This frame closes the front of an incubator's case between side panels at x ±309, a deck at z 110 and a top panel at z 904 whose 26 mm flanges hang inside the sides (mm from centreline, front face and bench), and stays below 60 °C while the chamber is at 180 °C. A moulded ring with a 572 x 748 step, corners 69, centred at z 505, fills its mouth and hangs about 320 N of chamber and glass door on M4 screws at x ±275, z 140.5 and 874.5. Outside the mouth, 9 mm magnet strips on the door must grip it along x ±299, z 121 and 894; M5 hinge screws enter either side at y 16, z 119.5, 156.5, 807.5 and 844.5, an M4 at z 488, and deck screws at x ±297, y 18; 2,000 a year.

Magnets hold the door, so the frame must be magnetic: 1.5 mm DC01, punched, folded and powder coated. Aluminium or 304 stainless would not hold the strips.

The mouth is 574 x 750 mm, 1 mm clear of the ring's step all round. That leaves a border of 20 to 24 mm, with enough flat face for a 9 mm strip. The border is too narrow for the ring's screws as well, so they go in the corners. There a 70 mm radius leaves at least 13 mm of metal between each screw's centre and the mouth, and the heads stay inside the line of the magnets.

Flanges 30 mm deep on all four edges stiffen the sheet and take the screws from sides and deck. The hinges need more than the two turns of M5 that the sheet could hold, so 7 mm holes locate welded nuts, on both sides for either hand of door.

The top 27 mm of each side flange is cut away for the top panel's flanges.

The model, in FreeCAD:

```python
"""Front frame. The origin is the middle of its front face, 507 mm above the bench; y points up and z back into the case."""

import math
import FreeCAD as App
import Part
from FreeCAD import Vector

PAIR = (-1, 1)
T = 1
T_FRAME = 1.5
COLLAR = 1.1
WIDTH = 620
HEIGHT = 905
DECK_Z = 110
SIDE = WIDTH / 2
INSIDE = WIDTH - 2 * T
RETURN, FRAME_DEEP, SIDE_SCREW_Y = 26, 30, 16
FRAME_H = HEIGHT - T - DECK_Z
MOUTH_W, MOUTH_H, MOUTH_R, MOUTH_Z = 574, 750, 70, 505  # the frame's opening, which the moulded ring fills
LINER_Z = 507.5
HINGE_Z = (138, 826)
HINGE_PITCH = 37

X, Y, Z = Vector(1, 0, 0), Vector(0, 1, 0), Vector(0, 0, 1)
FRAME_Z = DECK_Z + FRAME_H / 2  # height of the frame's centre in the product
HINGE_HOLES = [z + s * HINGE_PITCH / 2 for z in HINGE_Z for s in PAIR]
HINGE_NUTS = [Vector(s * (SIDE - T - T_FRAME), z - FRAME_Z, SIDE_SCREW_Y) for s in PAIR for z in HINGE_HOLES]
WAIST_SCREWS = [Vector(s * (SIDE - T), 488 - FRAME_Z, SIDE_SCREW_Y) for s in PAIR]
FRAME_FEET = [Vector(s * (SIDE - 13), DECK_Z + T_FRAME - FRAME_Z, 18) for s in PAIR]
FRAME_SCREWS = [Vector(s * 275, LINER_Z + k * 367 - FRAME_Z, 0) for s in PAIR for k in PAIR]


def folded(size, deep, t, y0, y1):
    """A bent strip from y0 to y1, with a flange at either side; the inside radius is t."""
    half, bend = size / 2, 2 * t

    def line(x0, z0, x1, z1):
        return Part.makeLine(Vector(x0, y0, z0), Vector(x1, y0, z1))

    def arc(side, r):
        x, k = side * (half - bend), r * math.sqrt(0.5)
        return Part.Arc(Vector(x + side * r, y0, bend),
                        Vector(x + side * k, y0, bend - k),
                        Vector(x, y0, bend - r)).toShape()

    section = Part.Wire([
        line(-half, deep, -half, bend),
        arc(-1, bend),
        line(-half + bend, 0, half - bend, 0),
        arc(1, bend),
        line(half, bend, half, deep),
        line(half, deep, half - t, deep),
        line(half - t, deep, half - t, bend),
        arc(1, t),
        line(half - bend, t, -half + bend, t),
        arc(-1, t),
        line(-half + t, bend, -half + t, deep),
        line(-half + t, deep, -half, deep),
    ])
    return Part.Face(section).extrude(Vector(0, y1 - y0, 0))


def holes(places, axis, d, reach=6):
    return [Part.makeCylinder(d / 2, 2 * reach, p - axis * reach, axis) for p in places]


def collars(places, t, m=4):
    """Blanks of the tapped collars, from the outside of the side flanges inwards."""
    return [Part.makeCylinder((m + t) / 2, t + COLLAR, p, Vector(-1 if p.x > 0 else 1, 0, 0)) for p in places]


# The side flanges stop short of the top, clear of the returns there
sides = folded(INSIDE, FRAME_DEEP, T_FRAME, 2 * T_FRAME - FRAME_H / 2, HEIGHT - RETURN - 2 - FRAME_Z)
ends = folded(FRAME_H, FRAME_DEEP, T_FRAME, 2 * T_FRAME - INSIDE / 2, INSIDE / 2 - 2 * T_FRAME)
ends = ends.rotated(Vector(0, 0, 0), Z, 90)
frame = sides.fuse(ends).removeSplitter()
frame = frame.multiFuse(collars(WAIST_SCREWS, T_FRAME)).removeSplitter()

mouth = Part.makeBox(MOUTH_W, MOUTH_H, T_FRAME, Vector(-MOUTH_W / 2, MOUTH_Z - FRAME_Z - MOUTH_H / 2, 0))
mouth = mouth.makeFillet(MOUTH_R, [e for e in mouth.Edges if e.BoundBox.ZLength > T_FRAME / 2])

frame = frame.cut(mouth)
frame = frame.cut(holes(HINGE_NUTS, X, 7) + holes(WAIST_SCREWS, X, 4)
                  + holes(FRAME_FEET, Y, 4.5) + holes(FRAME_SCREWS, Z, 4.5))

result = frame.removeSplitter()
Part.show(result)
```
